A robot's left upper arm has a skin in two halves, and this is the rear one. Use the shoulder's centre as datum, x outboard, y back, z up, arm hanging.

The arm's metal link has its rear face at y = 44, with M3 threads at x = ±13, z = −44. A 4 mm lead comes out of the shoulder drive on the y axis, turns down at y = 48.5 and goes in again at z = −72. Below z = −66 an 80 mm drive stands on the arm's axis.

The arm swings sideways about y, 10° in and 140° out, past the shoulder's cap. Hanging straight down it would meet the chest's side by about 4 mm, so there the controller keeps it further out. That cap stays within about 49 mm of the y axis on the outboard side, reaches down to z = −53 toward the body, and ends at y = 35. Two of its screws have their heads behind it, up to y = 37.4 and 44.8 mm from the y axis at the nearest. The front half meets this one at y = 5. The elbow's cover starts at z = −115, about 94 by 98 mm there, and twists ±90°.

50 a year.

This half has to hide the shoulder drive's output as well as the arm, so it is a half sleeve with a round disc on top. Both are printed as one ABS piece, 2.5 mm thick, sanded and painted.

The disc is 88 mm across and lies between y = 36 and 54. Its front edge passes 1 mm behind the shoulder's cap as the arm swings, and 0.8 mm inside the heads of the cap's screws. Its inner face is at 51.5, which leaves the lead 1 mm; more would make the shoulder thicker.

The sleeve's upper edge is a curve that drops toward the body, where the cap reaches lowest, so the two stay apart as the arm lifts. At the bottom it ends at z = −114, on the elbow cover's outline with a 1 mm gap for the twist.

Two M3 screws hold it, with heads sunk in wells on short pillars against the link. The seam to the front half is 0.8 mm.

The disc is hollowed by itself. If the sleeve's hollow ran on through it up to z = −9, above the sleeve's upper edge, it would cut away the disc's rim from y = 36 to between 40 and 49, over some 28 mm toward the body and 10 mm outboard. The output would show there, and just above the edge the disc's back would be down to 1.5 mm. A hollow that ended at the curve of that edge would save the rim, but the two backs would still join over only 1.5 mm, as the sleeve's inner face is at 52.5 and the disc's outer one at 54.

So the disc keeps its rim and its 2.5 mm, and runs on inside the sleeve down to z = −34, about 1 mm below where the edge crosses the rim toward the body. Where the two backs overlap they are 3.5 mm thick together in the middle, and about 5 mm outboard, where the sleeve curves forward inside the disc. The rim's ends stay 1.8 mm clear of the link, which is 44 mm wide there.

The model, in CadQuery:

```python
"""Left arm back cover."""

import math
import cadquery as cq

CLEAR = 3.4
WALL, SEAM = 2.5, 0.8
RELIEF = 0.1  # a print is so much fuller where it isn't sanded: its bearing faces are drawn back
POST_D = 10
WELL_D = 6.4
WELL_FLOOR = 3
SPLIT = 5  # front and back halves meet so far behind the middle
SHOULDER_BACK = 35
# rows: z, x0, x1, front, back, fullness, y of the widest line
ARM_ROWS = ((-114, -47, 47, -49, 49, 2.5, 0), (-72, -51, 51, -54, 54, 2.7, 0), (-40, -53, 53, -59, 55, 3.1, 0), (-6, -53, 53, -61, 55, 3.3, 0))
ARM_EDGE = ((-56, -70), (-42, -52), (-24, -27), (0, -14), (26, -15), (56, -27))
ARM_PLATE = (36, 44)
FAR = 600  # beyond every cover


def section(z, x0, x1, y0, y1, n, mid):
    """The outline across Z at z: x0 to x1 wide at depth mid, y0 to y1 deep. n: 2 an ellipse, 3 full, 6 nearly square."""
    x, half, edges = (x0 + x1) / 2, (x1 - x0) / 2, []
    turns = [k * math.pi / 200 for k in range(201)]
    for high in (y1 - mid, y0 - mid):
        rise = [abs(math.sin(t)) ** (2 / n) if 0 < k < 200 else 0 for k, t in enumerate(turns)]
        fine = [(x + half * math.copysign(abs(math.cos(t)) ** (2 / n), math.cos(t)), mid + high * r) for t, r in zip(turns, rise)]
        run = [0]
        for a, b in zip(fine, fine[1:]):
            run.append(run[-1] + math.dist(a, b))
        inner = []
        for k in range(1, 10):
            s = run[-1] * k / 10
            i = sum(length <= s for length in run) - 1
            t = (s - run[i]) / (run[i + 1] - run[i])
            inner.append([a + (b - a) * t for a, b in zip(fine[i], fine[i + 1])])
        ways = [cq.Vector(0, math.copysign(run[-1] / 10, way * high), 0) for way in (1, -1)]
        points = [cq.Vector(*p, z) for p in (fine[0], *inner, fine[-1])]
        edges.append(cq.Edge.makeSpline(points, tangents=ways, parameters=list(range(11)), scale=False))
    return cq.Wire.assembleEdges(edges)


def even(rows):
    """Rows at even steps, on curves that pass through the given ones and never overshoot them."""
    steps = [math.hypot(b[0] - a[0], max(abs(v - u) for u, v in zip(a[1:5], b[1:5]))) for a, b in zip(rows, rows[1:])]
    rates = [[(v - u) / h for u, v in zip(a, b)] for a, b, h in zip(rows, rows[1:], steps)]
    slopes = [rates[0], *([2 * p * q / (p + q) if p * q > 0 else 0 for p, q in zip(a, b)] for a, b in zip(rates, rates[1:])), rates[-1]]
    out, count = [], min(max(round(sum(steps) / 17), 12), 24)
    for i in range(count):
        s, k = i * sum(steps) / (count - 1), 0
        while k < len(steps) - 1 and s > steps[k]:
            s, k = s - steps[k], k + 1
        t, h = s / steps[k], steps[k]
        out.append([
            (1 + 2 * t) * (1 - t) ** 2 * a + t * (1 - t) ** 2 * h * p + t * t * (3 - 2 * t) * b + t * t * (t - 1) * h * q
            for a, b, p, q in zip(rows[k], rows[k + 1], slopes[k], slopes[k + 1])
        ])
    return out


def laid(rows, wall=0):
    """The rows of a body, or with a wall those of the room inside it, which runs past the open ends."""
    if wall:
        near = [(rows[max(k - 1, 0)], rows[min(k + 1, len(rows) - 1)]) for k in range(len(rows))]
        rows = [(r[0], *(r[i] + wall * math.hypot(1, (b[i] - a[i]) / (b[0] - a[0])) * (1 if i % 2 else -1) for i in range(1, 5)), *r[5:]) for r, (a, b) in zip(rows, near)]
        rows[0] = (rows[0][0] - 1, *rows[0][1:])
        rows[-1] = (rows[-1][0] + 1, *rows[-1][1:])
    return even(rows)


def body(rows, wall=0):
    """A smooth solid through rows."""
    return cq.Workplane(obj=cq.Solid.makeLoft([section(*r) for r in laid(rows, wall)]))


def rods(d, y, length=FAR):
    """Cylinders at the two cover screws, from y towards the back."""
    return cq.Workplane("ZX", origin=(0, y, 0)).pushPoints([(-44, -13), (-44, 13)]).circle(d / 2).extrude(length)


def disc(wall):
    """A barrel about y, with a rounded back edge."""
    return (
        cq.Workplane("ZX", origin=(0, SHOULDER_BACK + 1 - wall, 0))
        .circle(44 - wall)
        .extrude(54 - SHOULDER_BACK - 1)
        .faces(">Y")
        .edges()
        .fillet(8 - wall)
    )


# the back half of the sleeve, below its curved upper edge
above_edge = (
    cq.Workplane("XZ")
    .moveTo(*ARM_EDGE[0])
    .spline(ARM_EDGE[1:], includeCurrent=True)
    .lineTo(56, 10)
    .lineTo(-56, 10)
    .close()
    .extrude(FAR, both=True)
)
back_half = cq.Workplane("XY").box(2 * FAR, FAR, 2 * FAR, centered=(True, False, True)).translate((0, SPLIT + SEAM / 2, 0))
sleeve = body(ARM_ROWS).cut(above_edge).intersect(back_half)

# hollow, with pillars left around the screws
room = body(ARM_ROWS, WALL).cut(rods(POST_D, ARM_PLATE[1] + RELIEF))
cover = sleeve.cut(room)

# screw holes and wells for the heads
cover = cover.cut(rods(CLEAR, ARM_PLATE[1] - 1, WELL_FLOOR + 1))
cover = cover.cut(rods(WELL_D, ARM_PLATE[1] + WELL_FLOOR - RELIEF))

# over the roll output
# whole above the sleeve's edge; it ends inside the sleeve, clear of the link
above_link = cq.Workplane("XY").box(2 * FAR, 2 * FAR, FAR, centered=(True, True, False)).translate((0, 0, -34))
cap = disc(0).cut(disc(WALL)).intersect(above_link)

result = cover.union(cap)
```
